The output of a hobby servo: last gear and shaft in one, 0.73 N m at stall. Heights are from the underside of its lower bearing.
- Drive: 12-tooth pinion, module 0.5, 20°, shift +0.53, at 11.2 mm centres, teeth from 1.7 to 6.45 mm; ratio 2.67. A wheel above 6.45 mm comes within 3.9 mm of our axis.
- Bearings, 6 × 10 × 2.5 mm: the lower at 0, its bore on a fixed spigot; the upper at 10.1 mm, its outside in the case.
- The case ends at 13.9 mm. Beyond it, control arms need the standard 25-tooth spline, 5.9 mm over the teeth, and an M3 screw.
- A springy plastic key, 3.8 mm square and 6 mm long, sits above the lower bearing and turns the angle sensor without play.
- A 1.5 × 5 mm stop pin, 5.7 mm off axis, ends at 8.1 mm; it takes 128 N.

100,000 a year.

The key needs a blind square socket, which turning alone can't cut. A rotary broach in the lathe could, but about three quarters of a 17 mm bar would go to chips. I cold-head the blank from C260, a brass that forms well, with the 3.8 mm socket already in it. Turning, hobbing and one stroke for the spline finish it.

The wheel has 32 teeth and is 4.5 mm wide. Its top face is at 5.9 mm, 0.55 mm under the passing wheel. Beyond that a 7.0 mm collar clears the wheel's edge and leaves 0.9 mm of brass at the socket's corners.

The lower bearing's outer ring presses into a 9.988 mm recess within a 12.5 mm hub, so the bearing adds nothing to the height. The upper one slides on a 5.98 mm journal.

The weakest shaft section is the 5.2 mm neck under the spline, drilled for M3. Torsion there is 16 × 730 × 5.2 / (π(5.2⁴ − 3⁴)), about 30 MPa, which brass carries easily. The stop pin presses into a hole in the wheel's top face.

CAD program (CadQuery, mm):

```python
"""Output gear."""

import math
import cadquery as cq

END_FLOAT = 0.25  # for all that is shut in between two mouldings
FACE_GAP = END_FLOAT + 0.3  # between the faces of gears that overlap
COARSE = 0.5
PRESSURE_ANGLE = 20
SLOW_BACKLASH = 0.05
OUTPUT_WHEEL = dict(module=COARSE, teeth=32, shift=-0.1, backlash=SLOW_BACKLASH)
LEAD_IN = 0.3
PIN_D = 1.5
TOP_BUSH_Z = 36.0  # underside of the top case's bushes; this, OUTPUT_Z and UPPER_BEARING_Z count from the floor under the servo
DOWEL_PRESS = 0.015
STUB_PROUD, BREAK, GEAR_LEAD = 0.1, 0.1, 0.2
THIRD_WHEEL_T = 3.0
PINION_TOP = TOP_BUSH_Z - END_FLOAT
THIRD_WHEEL_Z = PINION_TOP - STUB_PROUD - THIRD_WHEEL_T
OUTPUT_Z, OUTPUT_L = 26.2, 18.0
HUB_D, HUB_H = 12.5, 1.4
COLLAR_D = 7.0
SPLINE_TEETH, SPLINE_D, SPLINE_ROOT_D = 25, 5.9, 5.4  # the standard 25T servo spline, with 90 degree grooves
SPLINE_L, SPLINE_CHAMFER = 3.6, 0.35
NECK_D, NECK_L = 5.2, 0.6
HORN_THREAD, HORN_THREAD_PITCH, HORN_THREAD_L, HORN_DRILL_L = 3, 0.5, 6.0, 7.5  # M3, depth
STOP_R = 5.7
STOP_PIN_DEPTH = 2.8
KEY_SOCKET, KEY_SOCKET_R, KEY_H = 3.8, 0.3, 6.0
BEARING = 6, 10, 2.5  # MR106 open, above and below
UPPER_BEARING_Z = 36.3
JOURNAL_PLAY = 0.02
RECESS_PRESS = 0.012
RING_RELIEF, RING_SHOULDER = 0.2, 0.45  # a shoulder touches one ring only
JOURNAL_D, JOURNAL_Z = BEARING[0] - JOURNAL_PLAY, UPPER_BEARING_Z - END_FLOAT - OUTPUT_Z
RECESS_D, LOWER_RECESS = BEARING[1] - RECESS_PRESS, BEARING[2] + RING_RELIEF
WHEEL_TOP, SPLINE_Z = THIRD_WHEEL_Z - FACE_GAP - OUTPUT_Z, OUTPUT_L - SPLINE_L


def tip_d(module, teeth, shift=0.0, **_):
    return module * (teeth + 2 + 2 * shift)


def root_d(module, teeth, shift=0.0, **_):
    return module * (teeth - 2.5 + 2 * shift)


def gear_outline(z, module, teeth, shift=0.0, backlash=0.0):
    """Involute teeth, the first centred on +x; the root circle lies inside the base circle."""
    alpha = math.radians(PRESSURE_ANGLE)
    base = module * teeth / 2 * math.cos(alpha)
    root, tip = root_d(module, teeth, shift) / 2, tip_d(module, teeth, shift) / 2
    at_base = (module * (math.pi / 2 + 2 * shift * math.tan(alpha)) - backlash) / (module * teeth) + math.tan(alpha) - alpha

    def half(r):
        roll = math.acos(min(base / r, 1))
        return at_base - math.tan(roll) + roll

    def point(r, angle):
        return r * math.cos(angle), r * math.sin(angle)

    pitch = 2 * math.pi / teeth
    radii = [base + (tip - base) * (k / 4) ** 1.5 for k in range(5)]
    outline = cq.Workplane("XY", origin=(0, 0, z)).moveTo(*point(root, -at_base))
    for k in range(teeth):
        mid = k * pitch
        outline = (
            outline
            .lineTo(*point(base, mid - at_base))
            .spline([point(r, mid - half(r)) for r in radii[1:]], includeCurrent=True)
            .threePointArc(point(tip, mid), point(tip, mid + half(tip)))
            .spline([point(r, mid + half(r)) for r in radii[-2::-1]], includeCurrent=True)
            .lineTo(*point(root, mid + at_base))
            .threePointArc(point(root, mid + pitch / 2), point(root, mid + pitch - at_base))
        )
    return outline.close()


def spline_outline():
    depth = SPLINE_D - SPLINE_ROOT_D
    return (
        cq.Sketch()
        .circle(SPLINE_D / 2)
        .parray(SPLINE_ROOT_D / 2, 0, 360, SPLINE_TEETH)
        .polygon([(0, 0), (depth, -depth), (depth, depth), (0, 0)], mode="s")
        .reset()
    )


def turned(profile):
    """A half section, as (diameter, height) corners, revolved about z."""
    return (
        cq.Workplane("XZ")
        .polyline([(d / 2, z) for d, z in profile])
        .close()
        .revolve(360, (0, 0, 0), (0, 1, 0))
    )


def drilled(d, depth):
    """The half section of a chamfered blind hole below z = 0, with the point of a 118 degree drill."""
    return [(0, 0), (d + 2 * BREAK, 0), (d, -BREAK), (d, -depth), (0, -depth - 0.3 * d)]


def tooth_lead(tip, z):
    """What the chamfer takes off the upper ends of teeth."""
    return turned([(tip - 2 * GEAR_LEAD, z), (tip + 1, z), (tip + 1, z - GEAR_LEAD - 0.5)])


def make_output_gear():
    neck_z, width, over = SPLINE_Z - NECK_L, BEARING[2], SPLINE_D + 1
    # spline, bevelled at both ends
    spline = (
        cq.Workplane("XY", origin=(0, 0, SPLINE_Z))
        .placeSketch(spline_outline())
        .extrude(SPLINE_L)
        .intersect(turned([
            (0, SPLINE_Z), (NECK_D, SPLINE_Z), (over, SPLINE_Z + (over - NECK_D) / 2),
            (over, OUTPUT_L - SPLINE_CHAMFER - 0.5), (SPLINE_D - 2 * SPLINE_CHAMFER, OUTPUT_L), (0, OUTPUT_L)]))
    )
    wheel = (
        gear_outline(HUB_H, **OUTPUT_WHEEL)
        .extrude(WHEEL_TOP - HUB_H)
        .cut(tooth_lead(tip_d(**OUTPUT_WHEEL), WHEEL_TOP))
    )
    # hub, collar, journal and neck
    shaft = turned([
        (0, 0), (HUB_D, 0), (HUB_D, HUB_H), (COLLAR_D, HUB_H), (COLLAR_D, JOURNAL_Z), (JOURNAL_D, JOURNAL_Z),
        (JOURNAL_D, neck_z - LEAD_IN), (JOURNAL_D - LEAD_IN, neck_z), (NECK_D, neck_z), (NECK_D, SPLINE_Z), (0, SPLINE_Z)])
    # recess for the lower bearing
    relief = BEARING[1] - 2 * RING_SHOULDER
    recess = turned([
        (0, 0), (RECESS_D + 2 * LEAD_IN, 0), (RECESS_D, LEAD_IN), (RECESS_D, width),
        (relief, width), (relief, LOWER_RECESS), (0, LOWER_RECESS)])
    # square socket for the drive key
    socket = (
        cq.Workplane("XY", origin=(0, 0, LOWER_RECESS))
        .rect(KEY_SOCKET, KEY_SOCKET)
        .extrude(KEY_H)
        .edges("|Z")
        .fillet(KEY_SOCKET_R)
    )
    # thread for the horn screw
    core = HORN_THREAD - HORN_THREAD_PITCH
    thread = turned([
        (0, OUTPUT_L), (HORN_THREAD + 2 * BREAK, OUTPUT_L), (HORN_THREAD, OUTPUT_L - BREAK), (HORN_THREAD, OUTPUT_L - HORN_THREAD_L),
        (core, OUTPUT_L - HORN_THREAD_L), (core, OUTPUT_L - HORN_DRILL_L), (0, OUTPUT_L - HORN_DRILL_L - 0.3 * core)])
    # hole for the stop pin
    pin_hole = turned(drilled(PIN_D - DOWEL_PRESS, STOP_PIN_DEPTH - GEAR_LEAD)).translate((STOP_R, 0, WHEEL_TOP))
    return wheel.union(shaft).union(spline).cut(recess).cut(socket).cut(thread).cut(pin_hole)


result = make_output_gear()
```
